A boat's battery stands on a flat aluminium floor, held down by two straps. It must not slide about, and must drop back into place when it is changed by hand on the bank.

Datum: middle of the battery on the floor; x aft, y to starboard.

- Battery: 65 mm in x, 151 mm in y, 94 mm high, 1.3 kg. Either side may be 1 mm oversize.
- Straps: 20 mm wide, 1.5 mm thick, at y = ±42. They run up the battery's fore and aft faces from slots in the floor.
- Floor: M4 threads at x = ±24, y = ±84. It is clear from x = -46 to 52, and to y = ±93.
- Load: three times the battery's weight sideways, 38 N.
- Damp; no sharp edge or bare metal against the case.

Ten a year are enough.

The straps take the upward load, so this part only has to stop the battery's foot from sliding. A low frame does that, and the battery still lifts straight out. I have it cut by water jet from 5 mm ABS sheet, which is soft against the case and doesn't corrode. A laser would melt and char the edges of ABS this thick, and give off hydrogen cyanide.

The opening is 66.4 x 152.4 mm. That is 0.7 mm of play a side on a nominal battery, and 0.2 mm on the largest. Outside, the frame measures 87 x 184 mm, which leaves end bars nearly 16 mm wide for the four 4.5 mm screw holes.

Where the straps pass, notches 24 mm long widen the opening, and the side rails narrow there from 10.3 to about 7.7 mm. If one rail took all 38 N as a beam between the end bars, the notch would see about 12 MPa. ABS carries that easily.

The model, in CadQuery:

```python
"""Battery cradle. A frame that locates the battery on the floor"""

import cadquery as cq

CLEARANCE = {3: 3.4, 4: 4.5, 5: 5.5, 6: 6.6}
FLOOR_W = 190
BATTERY = (65, 151, 94)
BELT_Y, BELT_W, BELT_T = 42, 20, 1.5
CRADLE_T, BATTERY_PLAY = 5, 1.4  # the battery may be 1 mm over its size
CRADLE_SCREW_Y = 84
CRADLE_SCREWS = [(x, y) for x in (-24, 24) for y in (-CRADLE_SCREW_Y, CRADLE_SCREW_Y)]
BELT_SLOTS = [(end * (BATTERY[0] + BELT_T) / 2, side * BELT_Y) for end in (-1, 1) for side in (-1, 1)]

belt_slots = (
    cq.Workplane("XY")
    .pushPoints(BELT_SLOTS)
    .rect(2 * BELT_T + 2, BELT_W + 4)
    .extrude(CRADLE_T)
    .edges("|Z")
    .fillet(1)
)

cradle = (
    cq.Workplane("XY")
    .box(BATTERY[0] + 22, FLOOR_W - 6, CRADLE_T, centered=(True, True, False))
    .edges("|Z")
    .fillet(6)
    .faces(">Z")
    .workplane(origin=(0, 0, 0))
    .rect(BATTERY[0] + BATTERY_PLAY, BATTERY[1] + BATTERY_PLAY)
    .cutThruAll()
    .pushPoints(CRADLE_SCREWS)
    .hole(CLEARANCE[4])
    .cut(belt_slots)
)

result = cradle
```
